Two of these plates, side by side, join the recline actuator to a wheelchair's backrest. Datum is the centre of the backrest's cross tube.

The tube is steel box section, 20 deep (fore and aft), 60 high, 2.5 thick, with corners of 5 mm radius, and it runs across the chair. The actuator's eye is 20 wide and turns on a 10 mm pin, 40 behind the datum and 3 above it. The plates stand 22 apart, and the middle between them lies 48 to the rider's left of the datum.

The actuator pushes and pulls almost upright with up to 4 kN, so it mostly twists the tube. The tube's thin rear wall must not be bent in by itself. The front of the tube must stay free. Annual need is 6,000.

The danger is in the tube. A plate welded only to its rear face would work one 2.5 mm wall. So each lug embraces the tube: two jaws, 8 high, reach 17 of the 20 mm over its top and bottom. Welds on three sides then turn the whole section, and the front stays free.

The mouth is 60.3 high for the 60 tube, with its inner corners rounded like the tube's. The lug therefore sets its own height and angle for welding. It can still slide along the tube, so a jig with a 22 mm spacer holds the pair in place.

It is laser-cut from 4 mm S355 and stays flat. Each plate takes 2 kN: on the pin 2,000 / (10 x 4) = 50 MPa. Where the plate narrows to about 42 mm, 16 mm from the pin, bending is 32 N m, or 28 MPa.

The pin's hole is 10.2, with 13 mm from its centre to the rear edge. The pair is drilled in line after welding, since heat would pull two finished holes apart.

The model, in CadQuery:

```python
"""Back lug.

x points forward, y to the rider's left, z up. The brief's datum lies at x = -358, z = 843; one plate is built, from y = 0 to 4.
"""

import cadquery as cq

PIN_HOLE = 10.2
LUG_T = 4
LUG_REACH = 30
LUG_R = 13
CROSS_TUBE = (20, 60, 2.5)
CROSS_AT = (-358, 843)
BACK_HEAD = (CROSS_AT[0] - CROSS_TUBE[0] / 2 - LUG_REACH, 846)
BACK_LUG_JAW, BACK_LUG_PLAY = (17, 8), 0.15  # reach and height of the jaws that are welded on the cross tube's top and bottom


def make_back_lug():
    """It embraces the cross tube, so that the actuator twists the whole section and doesn't bend one wall."""
    (deep, high, wall), (x, z), (pin_x, pin_z), (reach, jaw) = CROSS_TUBE, CROSS_AT, BACK_HEAD, BACK_LUG_JAW
    face, top, bottom, nose = x - deep / 2, z + high / 2 + BACK_LUG_PLAY, z - high / 2 - BACK_LUG_PLAY, pin_x - LUG_R
    # Corners are (x, z, radius)
    mouth = [
        (face + reach, bottom - jaw, 2),
        (face + reach, bottom, 0),
        (face, bottom, 2 * wall),
        (face, top, 2 * wall),
        (face + reach, top, 0),
        (face + reach, top + jaw, 2),
    ]
    corners = [
        *mouth,
        (face - 5, top + jaw, 8),
        (nose, pin_z + 8, LUG_R),
        (nose, pin_z - LUG_R, LUG_R),
        (face - 14, pin_z - LUG_R, 5),
        (face - 6, bottom - jaw, 5),
    ]
    lug = (
        cq.Workplane("XZ")
        .polyline([(cx, cz) for cx, cz, _ in corners])
        .close()
        .moveTo(pin_x, pin_z)
        .circle(PIN_HOLE / 2)
        .extrude(-LUG_T)
    )
    for cx, cz, r in corners:
        if r:
            lug = lug.edges(cq.selectors.NearestToPointSelector((cx, LUG_T / 2, cz))).fillet(r)
    return lug


result = make_back_lug()
```
